In a wafer robot this housing holds a frameless motor (12 N m peak) and the two bearings of the shaft it drives, and carries a second motor housing on top. Heights from its lower face: the 115 mm stator lies from 30 to 55 mm with windings 109.4 mm across that reach 6.5 mm beyond each end, the 25 × 47 × 12 mm bearings at 39 to 51 and 61 to 73 mm, and the rotor is a cup of 62 mm bore, open upward, with its floor at 34 mm. A deck below has a 116 mm spigot 2 mm high, the upper housing at 73 mm has a 116 mm bore, four M4 ties pass through on a 124 mm circle at 45° (0° is to the right), an encoder head 20 mm wide and 14 mm high, its corners rounded to 3 mm, enters at 190° with its middle at 12 mm height and its flange 63 mm from the axis on two M3 29 mm apart, and a fixed bracket stands 63.5 mm behind the axis. We build 300 a year.

The lower bearing lies inside the rotor's cup, where nothing can hold it from the side. A 56 mm boss therefore reaches down from the housing's roof into the 62 mm cup, with 3 mm of air all round. Both 47 mm seats are turned in one holding with the deck's pilot, and a 10 mm land between them keeps the outer rings apart.

The stator slides up into a 115.05 mm bore against a shoulder. Above it the room is 111.4 mm wide and ends 1.5 mm over the windings. A 3 mm spigot on top centres the upper housing.

The outside is 132 mm, cut to a flat 61.5 mm behind the axis. This clears the bracket by 2 mm and still leaves 4 mm of wall at the stator. A milled window lets in the encoder head and lets out the motor's leads. The tie holes are drilled from both ends, and the upper 40 mm are wider so that the two drillings meet. 6061-T6 carries the motor's heat outward.

The model, in build123d:

```python
"""Lower housing. Its lower face lies on z = 0; the heights named in capitals count from the robot's mounting face, 62 mm further down."""

import math
from build123d import *

def polar(radius, angles):
    return [(radius * math.cos(math.radians(a)), radius * math.sin(math.radians(a))) for a in angles]


def bolt_circle(diameter, count, start=0):
    return polar(diameter / 2, [start + k * 360 / count for k in range(count)])


def left_right(*points):
    return [(side * x, y) for side in (-1, 1) for x, y in points]


WIDE_SLIP = 0.1
BOND = 0.05  # room for the adhesive that holds the stator
SEAT_PLAY = 0.02
LEAD_IN = 0.4
CLEARANCE = {2: 2.4, 3: 3.4, 4: 4.5, 5: 5.5, 6: 6.6}  # ISO 273 medium
LOWER_DECK_Z = 52
LOWER_DECK_T = 10
CHEEK_Z = LOWER_DECK_Z + LOWER_DECK_T
HOUSING_D, HOUSING_BORE, HOUSING_FLAT, HOUSING_SPLIT_Z = 132, 116, 61.5, 135
HOUSING_BOSS_D = 56
TIE_SCREWS = bolt_circle(124, 4, 45)
TIE_RELIEF_D, TIE_RELIEF_L = 5.2, 40  # the upper part of each tie screw's hole is wider, so that the two drillings meet
STATOR_D = 115
STACK_H = 25
WINDING_H = 6.5
STATOR_RIM = 2.8
REACH_STATOR_Z = 117
WINDING_ROOM_D, HOUSING_CEILING = STATOR_D - 2 * STATOR_RIM + 2, REACH_STATOR_Z + WINDING_H + 1.5
SHAFT_BEARING = (25, 47, 12)
SHAFT_BEARING_ZS = (101, 123)
REACH_DISC_Z = 73
HEAD_X, HEAD_W, HEAD_H, HEAD_SEAT_W, HEAD_WINDOW_DEPTH, HEAD_RISE, HEAD_SCREW_PITCH = 63, 20, 14, 16, 11, 1, 29  # encoder read heads
HEAD_ANGLE = 190
DOWN = (Align.CENTER, Align.CENTER, Align.MAX)


def top(points, z=0):
    return [Pos(x, y, z) for x, y in points]


def under(points, z=0):
    return [Pos(x, y, z) * Rot(180, 0, 0) for x, y in points]


def right(points, x=0):
    return [Pos(x, y, z) * Rot(0, 90, 0) for y, z in points]


def drill(places, diameter, depth):
    """Plain holes, and tapped ones at their major diameter."""
    with Locations(*places):
        Cylinder(diameter / 2, depth, align=DOWN, mode=Mode.SUBTRACT)


def pad(sketch, z0, z1, mode=Mode.ADD):
    extrude(Pos(0, 0, z0) * sketch, amount=z1 - z0, dir=(0, 0, 1), mode=mode)


def pocket(sketch, z0, z1):
    pad(sketch, z0, z1, Mode.SUBTRACT)


def side_pocket(place, width, height, radius, depth):
    with BuildSketch() as outline:
        RectangleRounded(width, height, radius)
    extrude(place * outline.sketch, amount=-depth, mode=Mode.SUBTRACT)


def span(x0, x1, y0, y1, mode=Mode.ADD):
    with Locations(((x0 + x1) / 2, (y0 + y1) / 2)):
        Rectangle(abs(x1 - x0), abs(y1 - y0), mode=mode)


def patch(x0, x1, y0, y1, radius=0):
    with BuildSketch() as outline:
        span(x0, x1, y0, y1)
        if radius:
            fillet(outline.vertices(), radius)
    return outline.sketch


def discs(diameter, points=((0, 0),)):
    with BuildSketch() as outline:
        with Locations(*points):
            Circle(diameter / 2)
    return outline.sketch


def stepped(start, outside, inside=(), zero=0, edge=LEAD_IN):
    """Half section of a turned piece, from start upward in steps of (diameter, up to), with its corners chamfered. Heights count from zero."""
    def flank(rows):
        heights = [start, *(z for _, z in rows)]
        return [Vector(d / 2, z - zero) for (d, z1), z0 in zip(rows, heights) for z in (z0, z1)]

    ring = flank(outside) + flank(inside or [(0, outside[-1][1])])[::-1]
    points = []
    for before, here, after in zip(ring[-1:] + ring, ring, ring[1:] + ring[:1]):
        a, b = here - before, after - here
        broken = here.X > 0 and a.cross(b).Z > 0 and min(a.length, b.length) > 2.4 * edge > 0
        points += [here - a.normalized() * edge, here + b.normalized() * edge] if broken else [here]
    with BuildSketch(Plane.XZ) as section:
        Polygon(*points, align=None)
    return section.sketch


def turn(*steps, **sizes):
    revolve(stepped(*steps, **sizes), Axis.Z)


def outer_land(bearing):
    return round(bearing[1] - 0.3 * (bearing[1] - bearing[0]))


def housing_openings(zero, height, disc_z, stator_z):
    """The flat that clears the fixed bracket, the read head's seat, and the window for the head and, over it, the motor's leads."""
    pocket(patch(-HOUSING_D, HOUSING_D, HOUSING_FLAT, HOUSING_D), 0, height)
    side, middle = Rot(0, 0, HEAD_ANGLE), disc_z + HEAD_RISE - zero
    low, high = middle - HEAD_H / 2 - 0.5, stator_z - STACK_H - zero
    pocket(side * patch(HEAD_X, HOUSING_D, -HOUSING_D, HOUSING_D), middle - HEAD_SEAT_W / 2, middle + HEAD_SEAT_W / 2)
    side_pocket(side * right([(0, (low + high) / 2)], HOUSING_D / 2)[0], high - low, HEAD_W + 1, 3.2, HEAD_WINDOW_DEPTH)
    drill([side * hole for hole in right(left_right((HEAD_SCREW_PITCH / 2, middle)), HEAD_X)], 3, 7.5)


low, high = SHAFT_BEARING_ZS
_, outside, width = SHAFT_BEARING
with BuildPart() as housing:
    turn(CHEEK_Z, [(HOUSING_D, HOUSING_SPLIT_Z), (HOUSING_BORE - WIDE_SLIP, HOUSING_SPLIT_Z + 3)],
         [(HOUSING_BORE, REACH_STATOR_Z - STACK_H - 2), (STATOR_D + BOND, REACH_STATOR_Z), (outside + 4, HOUSING_SPLIT_Z), (WINDING_ROOM_D, HOUSING_SPLIT_Z + 3)], CHEEK_Z)
    pocket(discs(WINDING_ROOM_D), 0, HOUSING_CEILING - CHEEK_Z)
    turn(low, [(HOUSING_BOSS_D, HOUSING_SPLIT_Z)], [(outside + SEAT_PLAY, low + width), (outer_land(SHAFT_BEARING), high), (outside + SEAT_PLAY, HOUSING_SPLIT_Z)], CHEEK_Z)
    height = HOUSING_SPLIT_Z - CHEEK_Z
    housing_openings(CHEEK_Z, height, REACH_DISC_Z, REACH_STATOR_Z)
    drill(under(TIE_SCREWS), CLEARANCE[4], height)
    drill(top(TIE_SCREWS, height), TIE_RELIEF_D, TIE_RELIEF_L)

result = housing.part
```
